End piece that joins a robot's upper arm tube to its shoulder joint. Heights run from the joint's face toward the tube.

- Joint: face Ø150, bore Ø124 × 10 deep. Sixteen M5 hexagon screws with Ø10 × 1 washers stand loose in it on Ø136; their heads are 3.5 mm high. The part must go on over them.
- A lock screw's Ø4 point enters the bore radially by 3 mm, 6.5 mm below the face, midway between two screws.
- A spanner 3.5 mm thick reaches the heads from the side. Afterwards a rubber band, 11 mm wide, covers that gap.
- Tube: Ø115, bore Ø110.6 at its end, which lies at 32 mm. It is bonded.
- Bending moment: 459 N m peak.
- Wires pass through the middle.
- IP67, with a 1.5 mm cord O-ring in the bore. 1,000 a year.

At 1,000 a year thick-walled 6061 tube, turned and then slotted on a mill, needs no die.

A Ø123.9 spigot, 9 mm long, centres the part and carries the O-ring. A 4.5 mm plate above it has sixteen notches, 10.8 mm wide, that pass over the washers. A 9° twist brings 5.5 mm slots under the heads. One slot in the spigot takes the lock screw's point and stops the plate twisting back.

Behind the plate the neck is Ø122, leaving a 5.7 mm gap for the spanner. Two seats of Ø146.4 carry the band, and a Ø150 collar ends flush with the joint. From there a 16 mm radius leads down to the tube's Ø115.

A sleeve Ø110.4 × 25 enters the tube with 0.1 mm of glue all round. The plate is stressed most: 4 × 459 / (16 × 0.136) = 844 N at the outermost screw, 7 mm from the neck, gives 844 × 7 / 81 = 73 MPa in a 24 × 4.5 mm strip. The glue sees 459,000 / (π × 55.2² × 25) = 1.9 MPa.

The part in build123d (millimetres):

```python
"""Shoulder fitting."""

import math
from build123d import *

PITCH = {2: 0.4, 3: 0.5, 4: 0.7, 5: 0.8, 6: 1.0}
CLEARANCE = {3: 3.4, 4: 4.5, 5: 5.5}
CAPTIVE_WASHER = {4: (8, 0.8), 5: (10, 1)}  # ISO 10673, hardened: outside and thickness
EDGE_BREAK = 0.3  # on the cut edges that a hand meets
LEAD_IN = 0.5
SLIP = 0.04
TWIST_PLAY = 0.1
GLUE_GAP = 0.2
RIM_SLANT = 15
CAP_WALL = 2
BAND_THICK = 1.8
BAND_LEDGE = 0.8
SPIGOT = 9
CORD, GROOVE_DEEP, GROOVE_FROM, GROOVE_TO = 1.5, 1.15, 1.2, 3.2  # O-ring on each spigot
SEAL_SUNK = 2
INPUT_SEAL = 4
HUB_WEB = 2
BEARING_WIDE = 7
PLATE_SPIGOT = 1.5
PLATE_RIM = 6
PLATE_BOSS = 8
NOSE_GAP = 1
TUBE_SEAT_LONG = 6
TUBE_BEARING_WIDE = 4
OLDHAM_WALL = 1.5
OLDHAM_RING = 3
SUPPORT_SEAT = (7, 0.5)
RING_COLLAR = 3.3
READ_GAP = 0.5
READ_HEAD = (6, 8, 3.5)
FERRULE = 5
LOCK_BACK = 6.5
LOCK_DOG = 4
DOG_LONG = 3
LOCK_SLOT = SPIGOT - LOCK_BACK + LOCK_DOG / 2 + 0.3


class Module:
    """The sizes of one size of joint module, and the levels along its axis that follow from them."""

    def __init__(self, **sizes):
        self.__dict__.update(sizes)
        self.r = self.d / 2
        self.port_r = self.r - 0.5
        self.plate_r = self.port_r - BAND_THICK
        self.neck_r = self.pilot / 2 - 1  # so deep that the wrench swings past the next flat
        self.twist = 360 / self.bolts * 0.4  # turn that takes the slots under the screw heads
        self.lock_angle = -180 / self.bolts
        self.rim_top = self.rim + self.r * math.tan(math.radians(RIM_SLANT))
        self.gear_face = -self.mouth + self.seal_wide
        self.seal_floor = self.gear_face + SEAL_SUNK
        self.flange_ring_level = self.gear_face + self.flange_groove[1] / 2
        self.race_face = self.gear_face + self.spline_wide
        self.hat_face = self.race_face + self.race_wide
        self.gear_seat = self.hat_face + self.hat_thick
        self.gear_thread = self.gear_screw - self.race_wide - self.hat_thick + 2 * PITCH[self.gear_m]
        self.hub_from, self.cam_back = self.gear_face + self.hub_sunk, self.race_face + OLDHAM_WALL
        self.hub_to = self.cam_back + OLDHAM_RING + OLDHAM_WALL
        self.web = self.gear_face - self.web_thick
        self.nose, self.hub_start = self.gear_face - INPUT_SEAL, self.gear_face + 0.6
        self.tube_shoulder = self.nose - NOSE_GAP
        self.tube_foot = self.tube_shoulder - TUBE_SEAT_LONG
        self.motor_floor = self.gear_seat + self.bulkhead
        self.front_bearing = self.motor_floor - BEARING_WIDE
        self.input_seal = self.front_bearing - INPUT_SEAL - 0.5
        self.hub_end = self.input_seal - HUB_WEB
        self.pocket_floor = self.gear_seat + self.screw_ring
        self.stack_from = self.motor_floor + 1.5 + self.coil_end
        self.coil_floor = self.motor_floor + self.coil_end / 8
        self.stack_to = self.stack_from + self.stack
        self.deck = self.stack_to + self.coil_end + 3
        self.rear_bearing = self.deck - PLATE_SPIGOT
        self.rear_r = self.cap_circle / 2 + 3
        self.lead_r = self.stator_d / 2 - self.yoke - 1
        self.post_foot = self.deck + PLATE_RIM
        self.brake_foot = self.deck + PLATE_BOSS
        self.brake_top = self.brake_foot + self.brake_high
        self.brake_circle = self.brake_d - 2 * self.small_m - 1
        self.brake_seat = self.brake_foot + self.brake_screw - 1.5 * self.small_m - 0.5
        self.board = self.post_foot + self.board_post
        self.brake_back = self.brake_top - 0.5
        self.support_foot = self.brake_back - SUPPORT_SEAT[1]
        self.code_face = self.board - READ_HEAD[2] - READ_GAP
        self.sleeve_foot = self.brake_foot + self.brake_high / 2
        self.shaft_end, self.sleeve_top = self.brake_top - 0.5, self.brake_top + TUBE_BEARING_WIDE
        self.tube_end = self.code_face + RING_COLLAR
        self.cap_seat = self.post_foot + self.cap_post + CAP_WALL
        self.tube_seat, self.tube_bore = self.tube_d - 1, self.tube_d - 3
        self.hub_bore, self.rotor_seat = self.journal - 1, self.journal + 3
        self.nose_d, self.sleeve_seat, self.ring_seat = self.journal - 3, self.tube_bearing_d - 1, self.hub_bore + 3
        self.output_track = self.tube_d / 2 + 5.5
        self.tie_from = self.terminal_front + FERRULE + self.tie_behind
        self.motor_track = self.output_track + 8


LARGE = Module(  # axes 1 and 2
    name="Shoulder", d=151, port=98, mouth=82, face=97, rim=61, top=100, band=11,
    cap_r=72.5, cap_edge=6, cap_screws=6, cap_circle=132, notch=5.5, seam=True,
    wall=3.5, bulkhead=6, screw_ring=15, ribs=8, rib_wide=9, rib_circle=127, port_hub=26,
    wire_way=18, wire_notch=20, outlet_r=33, terminal_front=5.3, terminal_high=5.1, saddle=2.8, tie_behind=2,
    bolts=16, bolt_m=5, bolt_long=16, bolt_circle=136, plate=4.5, pilot=124, lock_long=16, web_thick=8,
    gear=32, ratio=120, gear_d=142, spline_d=110, cup_d=82, spline_wide=14, race_wide=24, hat_thick=3.5, hub_sunk=5,
    gear_m=5, gear_screws=12, gear_screw=35, gear_circle=132, out_screws=16, out_screw=30, out_circle=100,
    seal_in=130, seal_out=145, seal_wide=7, journal=35, bearing=6807, bearing_d=47, input_seal_d=42, nose_seal_d=42, shaft_bore=28,
    flange_ring=(87, CORD), flange_groove=(2, GROOVE_DEEP), washer_free=3, preload=30,
    tube_d=26, tube_bearing=6705, tube_bearing_d=32, heat_bridge=True, stage_back=27, stage_pitch=13.5,
    stator_d=110, stator_bore=66, stack=32, coil_end=8, yoke=4.5, watts=1000, motor_nm=3.2, shrink=0.1, lead_angle=135,
    brake_d=92, brake_high=20, brake_screw=20, release_screw=14, brake_nm=3.5, small_m=4, rear_screw=12,
    board_d=130, board_circle=114, board_post=35, cap_post=60, rated=281, peak=459, speed=178, motor_amps=22, bus_amps=8, brake_ohms=300,
    grams=dict(outer=1080, inner=730, spline=420, flex=250, wave=395, wave_hub=30, oldham=15, stator=1250, rotor=380, brake=620, disc=40, hub=30, bearing=30, seal=30, ring=40))
UPPER_TUBE = 115
UPPER_WALL = 2.5
LAP = 25
LAP_WALL = 2.5
LAP_SKIM = 0.3
SHOULDER_COLLAR, SHOULDER_FLARE, SHOULDER_FITTING = 15, 16, 32
UPPER_LAP = UPPER_TUBE - 2 * (UPPER_WALL - LAP_SKIM) - GLUE_GAP


def polar(r, angle, z=0):
    return Vector(r * math.cos(math.radians(angle)), r * math.sin(math.radians(angle)), z)


def half_section(corners):
    """The sketch of a round piece. A corner is (r, z), (r, z, "C", chamfer) or (r, z, "R", radius)."""
    with BuildSketch(mode=Mode.PRIVATE) as sketch:
        with BuildLine():
            Polyline(*[c[:2] for c in corners], close=True)
        make_face()
        for r, z, kind, size in (c for c in corners if len(c) == 4):
            (chamfer if kind == "C" else fillet)(sketch.vertices().sort_by_distance((r, z, 0))[0], size)
    return sketch.sketch


def revolved(corners, mode=Mode.ADD, on=Plane.XY):
    revolve(on.location * (Plane.XZ * half_section(corners)), Axis(on.origin, on.z_dir), mode=mode)


def spigot_corners(j, z=0, long=SPIGOT):
    """The outside of a coupling's slotted half: spigot, O-ring groove and plate, up to the neck."""
    r, root = (j.pilot - TWIST_PLAY) / 2, j.pilot / 2 - GROOVE_DEEP
    return [(r, z - long, "C", LEAD_IN), (r, z - GROOVE_TO), (root, z - GROOVE_TO), (root, z - GROOVE_FROM), (r, z - GROOVE_FROM), (r, z),
            (j.plate_r, z), (j.plate_r, z + j.plate), (j.neck_r, z + j.plate)]


def head_pass(j):
    """The width of the notches that pass over the hexagon heads and their washers."""
    return CAPTIVE_WASHER[j.bolt_m][0] + 0.8


def lock_slot_end(j, through):
    """The radius at which the round end of the lock screw's slot has its centre; in a fitting the slot runs through the spigot's wall."""
    return j.pilot / 2 - DOG_LONG - LOCK_DOG * through


def bayonet_slots(j, z=0, through=True):
    """Notches for the screw heads, each with a slot along the pitch circle, and in the spigot the slot by which the lock screw clocks the coupling."""
    r = j.bolt_circle / 2
    with BuildSketch(Plane.XY.offset(z), mode=Mode.PRIVATE) as slots:
        for k in range(j.bolts):
            angle = 360 / j.bolts * k
            SlotArc(Edge.make_three_point_arc(polar(r, angle), polar(r, angle + j.twist / 2), polar(r, angle + j.twist)), CLEARANCE[j.bolt_m])
        with PolarLocations(r + 4, j.bolts, j.twist):
            SlotCenterToCenter(8, head_pass(j))
    extrude(slots.sketch, j.plate, dir=(0, 0, 1), mode=Mode.SUBTRACT)
    with BuildSketch(Plane.XY.offset(z - SPIGOT), mode=Mode.PRIVATE) as lock:
        with PolarLocations(lock_slot_end(j, through) + 4, 1, j.lock_angle):
            SlotCenterToCenter(8, LOCK_DOG + SLIP)
    extrude(lock.sketch, LOCK_SLOT, dir=(0, 0, 1), mode=Mode.SUBTRACT)


def fitting_corners(j):
    """The slotted half of a coupling on a tube's fitting, with the ledge under the band."""
    return [*spigot_corners(j), (j.neck_r, j.band - BAND_LEDGE), (j.plate_r, j.band - BAND_LEDGE), (j.plate_r, j.band)]


def lap_corners(d, z):
    """The sleeve that is bonded into a tube, from its shoulder at z round to its bore."""
    return [(d / 2, z), (d / 2, z + LAP, "C", 1), (d / 2 - LAP_WALL, z + LAP, "C", LEAD_IN)]


def shoulder_fitting_section():
    j, bore = LARGE, LARGE.pilot / 2 - 5
    return [(bore, -SPIGOT, "C", LEAD_IN), *fitting_corners(j), (j.port_r, j.band, "C", EDGE_BREAK), (j.port_r, SHOULDER_COLLAR, "R", 1.2), (UPPER_TUBE / 2, SHOULDER_COLLAR, "R", SHOULDER_FLARE),
            (UPPER_TUBE / 2, SHOULDER_FITTING), *lap_corners(UPPER_LAP, SHOULDER_FITTING), (UPPER_LAP / 2 - LAP_WALL, SHOULDER_FITTING - 6), (bore, j.band)]


with BuildPart() as fitting:
    revolved(shoulder_fitting_section())
    bayonet_slots(LARGE)

result = fitting.part
```
